Lining of a delivery robot's left pillar, facing the trays; 2,000 a year. Datum: the upright's centreline (x 0, forward positive) and the floor; depth counts outboard from the panel's visible face, mm.
- The aluminium upright, 44 wide, lies at depth 2.5, with M3 threads at heights 400, 760 and 1000.
- Three tray mounts, 43 × 24, pass through to it at heights 326, 583 and 840. Heights 466 and 654 are spare places for them; tape covers those left empty.
- The outer shell's screw bosses end at depth 24: (90, 368), (70, 530), (48, 700), (44, 830). Their 4.2 screws go in from the tray side.
- Three light lenses, up to 13.6 × 71.6 in the panel's thickness, at (107, 427), (65, 768), (42, 960), tops leaning back 7°.
- Room: height 298 (deck) to 1045, or to 1043 (crossbar) behind x 24; rear x −62, or −82 above height 990; the shell's front edge runs from x 98 at height 285 through 127 at 326 and 143 at 385 to x 75 at 1010.
- Temperature may shift 30 K from assembly. Splashes.

The panel is a large, thin skin with many openings and four deep screw wells, so it is moulded in PC-ABS, 2.5 mm thick, and draws straight toward the trays.

Plastic and upright grow differently. From the middle screw to the lowest is 360 mm, and 360 × 52 × 10⁻⁶ × 30 = 0.56 mm. The middle screw therefore sits in a plain countersink and places the panel, while the outer two sit in countersunk slots with 1.2 mm each way. The rest covers the moulding's scatter.

The panel's ends need such room too. The foot, 460.5 mm below the middle screw, grows 0.72 mm toward the deck, and would strike it across a plain gap of 0.5 mm. The lower edge therefore lies at height 299.5, 1.5 mm above the deck, which leaves 0.78 mm for scatter. Under the crossbar the growth is 0.44 mm, of which a 0.5 mm gap would leave only 0.06 mm. The edge there lies at height 1042, 1 mm below the crossbar, and leaves 0.56 mm.

Wells 9 mm wide reach down to the shell's bosses, so its screws go in from the tray side and don't pass through the shell's outer skin.

Five windows of 44.5 × 27 mm pass the tray mounts with room for that movement. The lens openings are 14 × 72 mm, each in a shallow bezel 0.6 mm deep. The front edge follows the shell's, about 7 mm behind it.

The model, in CadQuery:

```python
"""Inner panel left. Here the upright's centreline lies at x -60 and the panel's visible face at y 211; y runs outboard, and z up from the floor."""

import math
import cadquery as cq

WALL = 3
DRAFT = 1
CORNER_R = 1.5
WELL_D, WELL_R = 9, 0.5  # wells for screw heads, and the corner of their floors
CLEAR = {3: 3.4, 4: 4.5, 5: 5.5, 6: 6.6, 8: 9}
BAND_Z = 295
DECK_Z = BAND_Z + WALL
INNER_Y = 211
PANEL_T = 2.5
JAMB_X = -124
UPRIGHT_X = -60
UPRIGHT_TOP = 1043
SHELL_SCREWS, SHELL_BOSS_Y = [(30, 368), (10, 530), (-12, 700), (-16, 830)], 235
PANEL_SCREW_Z, PANEL_FLOAT = (400, 760, 1000), 1.2  # the middle screw places the panel; at the others it floats this far up and down
PANEL_GAP = (1.5, 1)  # above the deck and below the crossbar, for growth in the heat and for scatter
LENS_LEAN, LENS, LENS_Z, BEZEL = 7, (14, 72), (427, 768, 960), (21, 96, 0.6)
LENS_X = [47 - (z - LENS_Z[0]) * math.tan(math.radians(LENS_LEAN)) for z in LENS_Z]
TRAY_T = 3
TRAY_Z, SPARE_Z = [351 + 257 * k for k in range(3)], (491, 679)
SUPPORT_PAD_DROP = 22
SUPPORT_PAD = (43, 24, 2)
LIP_Z = 1045


def sin(degrees):
    return math.sin(math.radians(degrees))


def cos(degrees):
    return math.cos(math.radians(degrees))


def tan(degrees):
    return math.tan(math.radians(degrees))


def peg(x, y, z, d, length, draft=DRAFT):
    """A drafted pin along y: d across at its outboard end, growing over its length behind it."""
    return cq.Solid.makeCone(d / 2 + length * tan(draft), d / 2, length, cq.Vector(x, y - length, z), cq.Vector(0, 1, 0))


def sunk_channel(z, d, reach):
    """The section of an ISO 10642 head's seat, drawn out by this much up and down."""
    half = [(CLEAR[d] / 2, 8), (CLEAR[d] / 2, 1.12 * d - CLEAR[d] / 2), (1.12 * d + 1, -1)]
    return (
        cq.Workplane("XY", origin=(UPRIGHT_X, INNER_Y, z))
        .polyline([*half, *((-x, y) for x, y in half[::-1])])
        .close()
        .extrude(reach, both=True)
    )


def lens_planes():
    return [cq.Plane((x, INNER_Y, z), (cos(LENS_LEAN), 0, sin(LENS_LEAN)), (0, -1, 0)) for x, z in zip(LENS_X, LENS_Z)]


def make_inner_panel_left():
    front = cq.Workplane("XZ", origin=(0, INNER_Y, 0))

    # the outline; a third number rounds that corner
    edge = [(42, DECK_Z + PANEL_GAP[0]), (59, 326, 60), (77, 395, 120), (63.5, 540), (41.5, 730), (18.5, 920), (7.5, 1010), (-2, LIP_Z - 1)]
    back = [(-33, LIP_Z - 1), (-35, UPRIGHT_TOP - PANEL_GAP[1], CORNER_R), (-140, UPRIGHT_TOP - PANEL_GAP[1]), (-140, 1020, 10), (JAMB_X + 3.5, 990, 20), (JAMB_X + 3.5, DECK_Z + PANEL_GAP[0])]
    outline = edge + back
    part = front.polyline([p[:2] for p in outline]).close().extrude(-PANEL_T)
    for x, z, radius in (p for p in outline if len(p) > 2):
        corner = cq.selectors.NearestToPointSelector((x, INNER_Y + PANEL_T / 2, z))
        part = part.edges(corner).fillet(radius)

    for x, z in SHELL_SCREWS:  # wells for the screws of the pillar shell
        part = part.union(peg(x, SHELL_BOSS_Y, z, 13, SHELL_BOSS_Y - INNER_Y - 1))
        part = part.cut(peg(x, SHELL_BOSS_Y - PANEL_T, z, WELL_D, 30))
        part = part.cut(cq.Workplane("XZ", origin=(x, SHELL_BOSS_Y + 1, z)).circle(CLEAR[4] / 2).extrude(6))
    part = part.edges("%CIRCLE").filter(lambda e: abs(e.radius() - WELL_D / 2) < 0.01).fillet(WELL_R)
    # the feet of the bosses
    part = (
        part.edges("%CIRCLE")
        .filter(lambda e: 6.6 < e.radius() < 7.2 and abs(e.Center().y - INNER_Y - PANEL_T) < 0.01)
        .fillet(CORNER_R)
    )

    # windows for the tray supports
    part = part.cut(
        front.pushPoints([(UPRIGHT_X, z - TRAY_T - SUPPORT_PAD_DROP) for z in (*TRAY_Z, *SPARE_Z)])
        .rect(SUPPORT_PAD[0] + 1.5, SUPPORT_PAD[1] + 3)
        .extrude(-PANEL_T)
        .edges("|Y")
        .fillet(1)
    )

    # lenses and their bezels
    for plane in lens_planes():
        part = part.cut(cq.Workplane(plane).rect(*LENS).extrude(-PANEL_T).edges("|Y").fillet(3))
        part = part.cut(cq.Workplane(plane).rect(*BEZEL[:2]).extrude(-BEZEL[2]).edges("|Y").fillet(4))

    # seats of the panel's screws
    low, middle, high = PANEL_SCREW_Z
    for z in (low, high):
        part = part.cut(sunk_channel(z, 3, PANEL_FLOAT))
    for z in (low - PANEL_FLOAT, low + PANEL_FLOAT, middle, high - PANEL_FLOAT, high + PANEL_FLOAT):
        part = part.copyWorkplane(front).pushPoints([(UPRIGHT_X, z)]).cskHole(CLEAR[3], 2 * 1.12 * 3, 90)
    return part


result = make_inner_panel_left()
```
